- Needed: 16 a year. Each holds down one side of two battery packs and must come off quickly on deck.
- Datum: the mid-plane of a 20 mm thick frame (x = 0) and the packs' tops (z = 0).
- The frame has an opening whose upper edge lies at z = 15. The frame can take load.
- Pack centres: x = 79 and 217. Rubber pads, 20 mm across and 6 mm thick, go between part and packs and should be squeezed to 5 mm.
- A post with an M8 thread ends at x = 300, z = 5.
- Beside it, a pack handle's edge lies 30 mm from the part's centre line. Foam above starts at z = 21.
- Load: 140 N upward from each pack, in a jerk of 2 g. Seawater.

One end hooks under the frame and the other takes a single screw, so each bar comes off with one tool. Supported at about x = 6 and 300, with 140 N at each pack, the bar sees 11 N m. A 40 × 10 mm section gives 11,200 / (40 × 10² / 6) = 17 MPa, so 6061-T6 has plenty in hand.

The thickness follows from the height: from the post at z = 5 to the frame's edge at z = 15 is 10 mm, and the screw's head still fits under the foam. At 40 mm wide, the bar covers the 20 mm pads and clears the handle by 10 mm. It is 315 mm long and starts 1 mm from the frame's mid-plane, which leaves 9 mm under the plate. It is flat bar, sawn to length, with one 9 mm hole.

The model, in CadQuery:

```python
"""Clamp bar. The origin is the middle of the hooked end's lower edge, at x = 1, z = 5 from the brief's datum."""

import cadquery as cq

CLEAR = {3: 3.4, 4: 4.5, 5: 5.5, 6: 6.6, 8: 9, 10: 11, 12: 13}
BAR_W = 40
BAR_T = 10
BAR_L = 315
POST_REACH = 300

result = (
    cq.Workplane("XY")
    .box(BAR_L, BAR_W, BAR_T, centered=(False, True, False))
    .faces(">Z")
    .workplane(origin=(POST_REACH - 1, 0, BAR_T))
    .hole(CLEAR[8])
)
```
